- Encloses a gripper's slide drive.
- Datum: the frame's centre, heights from the slide bars' axis.
- Frame: 602.4 mm long, from 52 to 171.5 high. Screw heads reach 77 mm to the side and 174.8 high.
- End plates: M4 threads 40 mm to each side of the centre, 152 high.
- A neck, hoses and leads rise through the top within 190 x 130 mm, under a hood screwed down with M4 at x = ±115, y = ±62.
- Below, slide guides fill x = 34 to 268 on both sides. Their flanges, 48.5 high, have M5 nuts at x = ±43 and ±243, y = ±58.
- Fingers must not reach pinion or slides.
- It comes off without disturbing the neck. 20 grippers a year.

With a neck in the way, the cover has to split along the middle, and one shape serves both halves. At 40 a year, folding costs no tooling: 5052 sheet, 1.52 mm thick, is laser-cut and bent into an open tray, then powder-coated.

Inside it is 602.96 mm long, 0.28 mm a side over the frame before coating, so the M4 screws pull the ends home without bending them much. The back wall stands 79 mm out, which clears the screw heads by about 0.5 mm.

Half of a 196 x 132 mm opening lets neck and hoses through. Round it, 5.4 mm holes take press-in nuts for the hood.

A 33 mm lip turns in underneath and rests against the guides' flanges, with holes for four hand knobs. Where no guide lies, in the middle and at both ends, the lip runs on to the centre line as tongues, which keep fingers out.

CAD program (build123d, mm):

```python
"""Cover. The rear half; the front half is the same piece."""

from build123d import *

COVER_L, COVER_Y, COVER_Z, COVER_T, COVER_LIP = 606, 79, (47, 177), 1.52, 33
COVER_OPENING = (196, 66)  # under the hood
KNOB_X = (43, 243)
KNOB_Y = 58
END_SCREW = (40, 152)
HOOD_SCREW = (115, 62)
GUIDE_X = (34, 268)
UP = (0, 0, 1)
DOWN = (0, 0, -1)
RIGHT = (1, 0, 0)
BACK = (0, 1, 0)
CLEAR = {3: 3.4, 4: 4.5, 5: 5.5, 6: 6.6, 8: 9, 10: 10.5, 12: 13, 16: 17}
CLINCH = {4: 5.4, 5: 6.4}  # holes for self-clinching nuts
STANDING = (Align.CENTER, Align.CENTER, Align.MIN)


def at(spot, z=UP, x=None):
    return Plane(origin=spot, x_dir=x or (RIGHT if abs(z[0]) < 0.5 else UP if abs(z[2]) < 1e-6 else BACK), z_dir=z).location


def block(x0, x1, y0, y1, z0, z1, mode=Mode.ADD):
    with Locations(((x0 + x1) / 2, (y0 + y1) / 2, (z0 + z1) / 2)):
        Box(abs(x1 - x0), abs(y1 - y0), abs(z1 - z0), mode=mode)


def rod(d, length, spot=(0, 0, 0), along=UP, mode=Mode.ADD):
    with Locations(at(spot, along)):
        Cylinder(d / 2, length, align=STANDING, mode=mode)


def bore(d, length, spot=(0, 0, 0), along=UP):
    rod(d, length, spot, along, Mode.SUBTRACT)


def outline(points, plane=Plane.XY):
    """A closed figure; a third number rounds that corner."""
    with BuildSketch() as figure:
        with BuildLine():
            Polyline([p[:2] for p in points], close=True)
        make_face()
        for p in points:
            if len(p) > 2:
                fillet(figure.vertices().sort_by_distance((*p[:2], 0))[0], p[2])
    return plane * figure.sketch


def folded(line, t, plane, r=0):
    """Section of sheet t thick along a middle line of square turns, bent to an inside radius of r, or of t."""
    points, sides = [Vector(*p) for p in line], ([], [])
    ways = [(b - a).normalized() for a, b in zip(points, points[1:])]
    for k, p in enumerate(points):
        before, after = ways[max(k - 1, 0)], ways[min(k, len(ways) - 1)]
        turn = before.cross(after).Z
        shift = (before + after if abs(turn) > 0.5 else before).cross(Vector(DOWN)) * (t / 2)
        for side, sign in zip(sides, (1, -1)):
            q = p + shift * sign
            side.append((q.X, q.Y, (r or t) + t * (turn * sign < 0)) if abs(turn) > 0.5 else (q.X, q.Y))
    return outline(sides[0] + sides[1][::-1], plane)


t, seam, inside = COVER_T, 0.2, COVER_L / 2 - 2 * COVER_T
y, low, high, end = COVER_Y - t / 2, COVER_Z[0] + t / 2, COVER_Z[1] - t / 2, COVER_L / 2 - t / 2
with BuildPart() as cover:
    extrude(folded([(COVER_Y - COVER_LIP, low), (y, low), (y, high), (seam, high)], t, Plane.YZ), inside - 1, both=True)
    extrude(folded([(-end, seam), (-end, y), (end, y), (end, seam)], t, Plane.XY.offset(COVER_Z[0] + 2 * t + 1)), COVER_Z[1] - COVER_Z[0] - 4 * t - 2, UP)
    for x0, x1 in ((1 - GUIDE_X[0], GUIDE_X[0] - 1), (GUIDE_X[1] + 1, inside - 1), (-GUIDE_X[1] - 1, 1 - inside)):  # tongues keep fingers from pinion and slides
        block(x0, x1, seam, COVER_Y - COVER_LIP, low - t / 2, low + t / 2)
    block(-COVER_OPENING[0] / 2, COVER_OPENING[0] / 2, 0, COVER_OPENING[1], high - t, high + t, Mode.SUBTRACT)
    for s in (1, -1):
        bore(CLEAR[4], 3 * t, (s * (end - t), *END_SCREW), (s, 0, 0))
        bore(CLINCH[4], 3 * t, (s * HOOD_SCREW[0], HOOD_SCREW[1], high - t))
        for x in KNOB_X:
            bore(CLEAR[5], 3 * t, (s * x, KNOB_Y, low - t))

result = cover.part
```
